- Middle storey of a tracked pool robot's body. It joins hull and upper shell, and stops the pump drawing in over the hull's rim.
- Datum: x from the centre plane, y forward from mid-wheelbase, z from the floor; mm.
- Hull: 4.2 mm screws rise at (±138, −72, 140) and (±139, 89, 122). Rim (y, z): (−92, 164), (60, 132), (150, 132), (215, 108); half width 161. Behind y −92 the rim climbs on to (−174, 181), and a lip on it reaches out to the band's inner wall, with a 0.3 mm gap.
- Shell: seats on z = 200 − 0.28y; screws from below at (±130, −26), (±131, 22), (±92, 162).
- Lid: hinge screws at (±60, −129), axis (y −146, z 249.5). Its lower edge sweeps an 18 mm radius over x ±122; stop it at 100°.
- Filter, 226 x 148 (152 over its bail's pins), lifts out at y −42. Pump ducts reach x ±141 at y 63; cable at (−133, 146).
- Tracks: x 166 to 200, 75 mm round (y 165, z 73.5). Inside them the hull's cheeks, discs 122 mm across on the same axis, reach x ±161.
- Lift: 240 N upward on the handle, at (0, 170, 290). Sun, chlorinated water.
- 30,000 a year.

The band is a large visible ring with many fixings, so it is one ASA moulding, coloured through and safe in sun. It parts along its lower edge and over the track arches.

The outer wall is about 3 mm thick and 75 mm high at the rear. A 2.8 mm ledge under the top seam stiffens it and carries the shell's screw pads. The ledge is cut away for filter, pump ducts and cable.

Four hollow posts hang from the ledge to the hull's screws. The 240 N lift acts at y 170, ahead of all four. With the robot level it pulls the front pair with 240 x 242 / 161 = 361 N, or 180 N a post, and presses each rear post with 60 N. Small walls tie the front posts to an inner skirt, which comes down to within 0.1 mm of the hull's rim and shuts off the pump's suction there.

At the rear, a trough gives the lid's lower edge room to swing, and its front wall is the 100° stop. Two gussets beside each hinge pad lead the load into that trough. The arches stand about 7 mm clear of the tracks.

CAD program (CadQuery, mm):

```python
"""Band."""

import math
import cadquery as cq

WALL = 2.8
DRAFT, LEAST_DRAFT = 0.7, 0.55
PILOT, CLEAR = 3.4, 4.6  # holes for 4.2 mm thread-forming screws
BOSS_D, BOSS_H = 8.4, 15
SEAT = 2.5  # plastic under a screw's head
WHEELBASE = 330
SMALL_R, LARGE_R = 34.5, 69  # pitch radii of the track
TRACK_T, LUG_H = 3, 3
RING_R = 45
REAR_AXLE = cq.Vector(-WHEELBASE / 2, RING_R)
FRONT_AXLE = cq.Vector(WHEELBASE / 2, LARGE_R + TRACK_T / 2 + LUG_H)
SPAN = (FRONT_AXLE - REAR_AXLE).Length
TRACK_TILT = math.atan2(FRONT_AXLE.y - REAR_AXLE.y, WHEELBASE)
TRACK_X, TRACK_W = 183, 34
TRACK_SHORT = 0.7
CHEEK_D = 122
FLOOR_Z = 19
TUB = [(FLOOR_Z, 159.4, -143), (185, 161.4, -147.5)]  # z, half width, rear
TUB_FRONT, TUB_REAR_R, TUB_FRONT_R = 198, 62, 45
TUB_RIM = [(-190, 184), (60, 132), (150, 132), (215, 108)]  # y, z
SKIRT_FROM = -92  # ahead of this y the band's skirt meets the rim, behind it the rim's lip meets the band
BODY_POSTS = [(s * x, y, z) for x, y, z in ((138, -72, 140), (139, 89, 122)) for s in (-1, 1)]
BAND_LOW, BAND_LOW_PLAN = (135.5, 0.208), (-178, 158, -178, 184, 50, 176, 207, 222)
BAND_TOP, BAND_TOP_PLAN = (200, 0.28), (-168.5, 136, -166, 174, 60, 166, 191, 207)
BAY_HALF, BAY_REAR, BAY_FRONT = 120, -119, 36
SHELL_POSTS = [(s * x, y) for x, y in ((130, -26), (131, 22), (92, 162)) for s in (-1, 1)]
HINGE = cq.Vector(-146, 249.5)
HINGE_X = 60
HINGE_SCREW_Y = -129
LID_STOP_Y = -139
TROUGH = [(8.8, -122), (11.6, -112), (13.9, -104), (16.5, -90), (17.8, -73), (18.5, -30)]  # radius, x: 0.3 mm clear of the swinging louvre panel
FACET_HALF, FACET_DEPTH, FACET_LEAN = 95, 1.3, 21  # a crescent off the band's rear edge
CABLE_WAY = [(-70, 101), (-146, 101), (-146, 156), (-118, 156), (-100, 148), (-70, 148)]  # through the band's ledge
DECK_Z = 186
DECK_T = 2.4
HOOD_Z = DECK_Z + DECK_T
WING_X = 120
WING_Y = (39, 87)
OUTLET_HALF = 18.5
OUTLET_X = (115.4, 140.75)
OUTLET_AT = cq.Vector(sum(WING_Y) / 2, HOOD_Z + 0.1)


def lean(height, draft=DRAFT):
    return abs(height) * math.tan(math.radians(draft))


def turned(*outline):
    """A solid of revolution about Z, from (radius, z) corners."""
    return cq.Workplane("XZ").polyline(outline).close().revolve(360, (0, 0), (0, 1))


def peg(d, z0, z1, draft=DRAFT, at=(0, 0)):
    """A round peg or core pin, d across at z0, that narrows toward z1."""
    return turned((0, z0), (d / 2, z0), (d / 2 - lean(z1 - z0, draft), z1), (0, z1)).translate((at[0], at[1], 0))


def block(x0, x1, y0, y1, z0, z1, draft=DRAFT):
    """A block that has its sizes at z0 and narrows toward z1."""
    d = lean(z1 - z0, draft)
    return (
        cq.Workplane("XY", origin=((x0 + x1) / 2, (y0 + y1) / 2, z0))
        .rect(x1 - x0, y1 - y0)
        .workplane(offset=z1 - z0)
        .rect(x1 - x0 - 2 * d, y1 - y0 - 2 * d)
        .loft(ruled=True)
    )


def prism(corners, z0, z1):
    """A prism on a polygon."""
    return cq.Workplane("XY", origin=(0, 0, z0)).polyline(corners).close().extrude(z1 - z0)


def across(outline, x0=-300, x1=300):
    """A side view, (y, z) corners, drawn across the robot."""
    return cq.Workplane("YZ", origin=(x0, 0, 0)).polyline(outline).close().extrude(x1 - x0)


def both(half):
    """A whole outline from its right half."""
    return [*half, *[(-x, y) for x, y in reversed(half) if x]]


def pair(*shapes):
    return [*shapes, *[s.mirror("YZ") for s in shapes]]


def together(shapes):
    """Several pieces on one stack."""
    return cq.Workplane("XY").newObject([s.val() for s in shapes])


def polar(r, angle):
    return r * math.cos(math.radians(angle)), r * math.sin(math.radians(angle))


def slope(level, lift=0):
    return cq.Plane(origin=(0, 0, level[0] + lift), xDir=(1, 0, 0), normal=(0, level[1], 1))


def height(level, y):
    return level[0] - level[1] * y


def over(level, lift=0):
    """All that lies above a seam's plane."""
    return cq.Workplane(slope(level, lift)).rect(800, 800).extrude(400)


def under(level, lift=0):
    return cq.Workplane(slope(level, lift)).rect(800, 800).extrude(-400)


def boss(at, root, tip, floor=None):
    """A screw boss and its pilot hole, which is cored down to floor."""
    way = math.copysign(1, tip - root)
    floor = root if floor is None else floor
    mouth = turned((0, tip + way), (PILOT / 2 + 0.5, tip + way), (PILOT / 2 + 0.5, tip), (PILOT / 2, tip - way * 0.5),
                   (PILOT / 2 - lean(tip - floor, LEAST_DRAFT), floor), (0, floor))
    return peg(BOSS_D + 2 * lean(tip - root), root, tip, at=at), mouth.translate((at[0], at[1], 0))


def pillar(at, root, tip):
    """A hollow post that ends in a screw boss: the post, and its two cores."""
    way = math.copysign(1, tip - root)
    shoulder = tip - way * BOSS_H
    foot = 12.6 + 2 * lean(shoulder - root, 1.2)
    stem, pilot = boss(at, shoulder - way, tip, shoulder)
    return peg(foot, root, shoulder, 1.2, at).union(stem), [peg(foot - 4.4, root - way, shoulder - way * SEAT, 1.2, at), pilot]


def well(at, mouth, end):
    """A cup whose end bears on the next piece, with the screw's head inside it: the cup, and its core."""
    way = math.copysign(1, end - mouth)
    r = 5.2 + lean(end - mouth, 1.2)
    seat = end - way * SEAT
    core = turned((0, mouth - way), (r, mouth - way), (5.2, seat), (CLEAR / 2, seat), (CLEAR / 2, end + way), (0, end + way))
    return peg(2 * r + 4.4, mouth, end, 1.2, at), core.translate((at[0], at[1], 0))


def plan_wire(plan, level, inset=0):
    """A plan, laid on a sloping plane."""
    rear, xr, yr, wide, middle, xf, yf, front = plan
    rear, wide, front = rear + inset, wide - inset, front - inset
    xr, yr, xf, yf = xr - 0.9 * inset, yr + 0.9 * inset, xf - 0.9 * inset, yf - 0.9 * inset
    back = [(0, rear), (0.7 * xr, rear), (xr, yr), (xr, yr), (wide, (middle + yr) / 2), (wide, middle)]
    nose = [(wide, middle), (wide, (middle + yf) / 2), (xf, yf), (xf, yf), (0.6 * xf, front), (0, front)]
    quarters = [back, nose, [(-x, y) for x, y in nose[::-1]], [(-x, y) for x, y in back[::-1]]]
    return cq.Wire.assembleEdges(
        [cq.Edge.makeBezier([cq.Vector(x, y, height(level, y)) for x, y in quarter]) for quarter in quarters])


def blend(a, b, share):
    return tuple(u + (v - u) * share for u, v in zip(a, b))


def band_hull(inset=0, past=0):
    wires = [plan_wire(blend(BAND_LOW_PLAN, BAND_TOP_PLAN, t), blend(BAND_LOW, BAND_TOP, t), inset) for t in (-past, 1 + past)]
    return cq.Workplane(obj=cq.Solid.makeLoft(wires, True))


def pad_z(level, y):
    """A pad stands clear of its sloping ledge."""
    return height(level, y) + 4


def pads_on(level, places):
    return [(x, y, pad_z(level, y)) for x, y in places]


def sloping_ledge(level, window, pads=(), posts=()):
    """A ledge under a seam's plane, with pads for screws from below and hanging posts: what to add, and what to core."""
    ledge = [under(level).cut(under(level, -WALL)).cut(window)]
    cores = []
    for x, y, z in pads:
        cup, core = well((x, y), height(level, y) - 8, z)
        ledge.append(cup.cut(under(level, -WALL / 2)))
        cores.append(core)
    for x, y, tip in posts:
        post, holes = pillar((x, y), height(level, y) + 4, tip)
        ledge.append(post.cut(over(level, -WALL / 2)))
        cores += holes
    return ledge, cores


def track_room():
    """The band arches over the right track and over the chassis' cheek."""
    cheek = (
        cq.Workplane("YZ", origin=(156, FRONT_AXLE.x, FRONT_AXLE.y))
        .circle((CHEEK_D + 0.8) / 2)
        .extrude(230 - 156)
    )
    return [teardrop(TRACK_T / 2 + LUG_H + 8, TRACK_X - TRACK_W / 2 - 2).extrude(60), cheek]


HINGE_SCREWS = [(s * HINGE_X, HINGE_SCREW_Y) for s in (-1, 1)]


def rim_z(y):
    """The height of the chassis' rim along its rear part."""
    (y0, z0), (y1, z1) = TUB_RIM[:2]
    return z0 + (z1 - z0) * (y - y0) / (y1 - y0)


def band_skirt():
    """An inner wall that comes down to the chassis' rim, so that the pump draws through the intake and not over the rim."""
    def wall(inset, way):
        wires = [tub_wire(z, TUB[1][1] - 0.6, -200, inset - way * lean(z - 108, 0.6)) for z in (108, 240)]
        return cq.Workplane(obj=cq.Solid.makeLoft(wires, True))
    start = (SKIRT_FROM, rim_z(SKIRT_FROM))
    side_view = [*[(y, z + 0.1) for y, z in [start, *TUB_RIM[1:]]], *[(y, height(BAND_TOP, y) - 1) for y in (215, SKIRT_FROM - 2)]]
    ends = pair(block(TUB[1][1] - 1.5, 175, SKIRT_FROM - 1, SKIRT_FROM + 2, 200, 160))  # they close the gap to the band's wall
    return wall(0, 1).cut(wall(0.9, -1)).union(together(ends)).intersect(band_hull(1.9, 0.1)).intersect(across(side_view))


def louvre_swing(grow=0):
    """The trough that the louvre panel's lower edge swings into. Its front wall stops the lid."""
    end = TROUGH[0][1]
    half = [(end - grow, 0), *[(x - grow * (x == end), r + grow) for r, x in TROUGH]]
    wall = LID_STOP_Y + grow
    swing = (
        cq.Workplane("XY", origin=(0, HINGE.x, HINGE.y))
        .polyline([*half, *[(-x, r) for x, r in half[::-1]]])
        .close()
        .revolve(360, (0, 0), (1, 0))
    )
    return swing.intersect(across([(-190, 200), (wall - lean(39), 200), (wall + lean(39), 278), (-190, 278)]))


def hinge_seat():
    """Under the right hinge block: a pad for its foot, and two gussets to the trough."""
    top = pad_z(BAND_TOP, HINGE_SCREW_Y)
    pad = block(HINGE_X - 7.6, HINGE_X + 7.6, LID_STOP_Y - 1, HINGE_SCREW_Y, top - 8, top).cut(under(BAND_TOP, -WALL / 2))
    side = across([(LID_STOP_Y, 228), (BAY_REAR - 1, 229.5), (BAY_REAR - 1, 240), (LID_STOP_Y, 240)]).intersect(under(BAND_TOP, -WALL / 2))
    return [pad, *[block(x - 1.1, x + 1.1, -150, -110, 240, 220).intersect(side) for x in (HINGE_X - 8, HINGE_X + 8)]]


def outlet_sill():
    """A fin that closes the shell's notch under the right side outlet."""
    y = OUTLET_AT.x
    return block(OUTLET_X[1] + 0.4, OUTLET_X[1] + 2.6, y - OUTLET_HALF + 1.6, y + OUTLET_HALF - 1.6, height(BAND_TOP, y) - 8,
                 OUTLET_AT.y + 1.7).cut(under(BAND_TOP, -WALL / 2))


def gate_pad(level, front, half, rise):
    """An upright pad on a leaning wall's front edge, where the melt enters."""
    foot = height(level, front)
    return block(-half, half, front - 2.1, front, foot, foot + rise).cut(under(level))


def band_facet():
    rear = BAND_TOP_PLAN[0] + FACET_DEPTH
    down = cq.Vector(0, -math.tan(math.radians(FACET_LEAN)), -1)
    start = cq.Vector(0, rear, height(BAND_TOP, rear)) - down * 2
    outline = (
        cq.Workplane("XY", origin=start.toTuple())
        .moveTo(-FACET_HALF, 1.8)
        .threePointArc((0, 0), (FACET_HALF, 1.8))
        .lineTo(FACET_HALF, -9)
        .lineTo(-FACET_HALF, -9)
        .close()
    )
    return cq.Workplane(obj=cq.Solid.extrudeLinear(outline.val(), [], down * 12))


TRACK_SPAN = SPAN - TRACK_SHORT
WRAP = math.degrees(math.asin((LARGE_R - SMALL_R) / TRACK_SPAN))


def teardrop(out, x):
    """The right track's pitch line, moved out: origin on the large wheel, X toward the small one."""
    def at(centre, r, angle):
        u, v = polar(r + out, angle)
        return centre + u, v
    large, small = [at(0, LARGE_R, a) for a in (90 - WRAP, 180, 270 + WRAP)], [at(TRACK_SPAN, SMALL_R, a) for a in (WRAP - 90, 0, 90 - WRAP)]
    plane = cq.Plane(origin=(x, FRONT_AXLE.x, FRONT_AXLE.y), xDir=(0, -math.cos(TRACK_TILT), -math.sin(TRACK_TILT)), normal=(1, 0, 0))
    return (
        cq.Workplane(plane)
        .moveTo(*large[0])
        .threePointArc(large[1], large[2])
        .lineTo(*small[0])
        .threePointArc(small[1], small[2])
        .close()
    )


def tub_wire(z, half, rear, inset=0):
    half, rear, front = half - inset, rear + inset, TUB_FRONT - inset
    edges = []
    for x, y, r, start in ((1, rear, TUB_REAR_R - inset, 270), (1, front, TUB_FRONT_R - inset, 0), (-1, front, TUB_FRONT_R - inset, 90),
                           (-1, rear, TUB_REAR_R - inset, 180)):
        centre = cq.Vector(x * (half - r), y - math.copysign(r, y), z)
        edges.append(cq.Edge.makeThreePointArc(*[centre + cq.Vector(*polar(r, start + a)) for a in (0, 45, 90)]))
    return cq.Wire.assembleEdges(
        [e for a, b in zip(edges, edges[1:] + edges[:1]) for e in (a, cq.Edge.makeLine(a.endPoint(), b.startPoint()))])


outlet = (OUTLET_X[1] + 0.3, OUTLET_AT.x + OUTLET_HALF + 0.7)
window = prism(both([(0, BAY_REAR), (BAY_HALF - 10, BAY_REAR), (BAY_HALF, BAY_REAR + 10), (BAY_HALF, BAY_FRONT), (outlet[0], BAY_FRONT), outlet,
                     (WING_X + 2, outlet[1]), (WING_X + 2, 90), (112, 102), (100, 112), (78, 148), (70, 168), (0, 168)]), 100, 300)
window = window.union(prism(CABLE_WAY, 100, 300))
ledge, cores = sloping_ledge(BAND_TOP, window, pads_on(BAND_TOP, SHELL_POSTS + HINGE_SCREWS), BODY_POSTS)
x, y, _ = BODY_POSTS[-1]
stay = block(x + 5, TUB[1][1] - 1, y - 1.1, y + 1.1, 185, 150).intersect(under(BAND_TOP, -WALL / 2))  # ties the front post to the skirt
band = (
    band_hull()
    .cut(band_hull(3.1, 0.1).cut(ledge[0]))
    .union(louvre_swing(WALL).intersect(band_hull(1.9, 0.1)).intersect(under(BAND_TOP, -WALL / 2)))
    .union(together([*ledge[1:], band_skirt(), *pair(*hinge_seat(), outlet_sill(), stay)]))
    .union(gate_pad(BAND_LOW, BAND_LOW_PLAN[-1] + 0.1, 6, 3.4))
    .cut(together([louvre_swing(), band_facet(), *cores, *pair(*track_room())]))
)

result = band
```
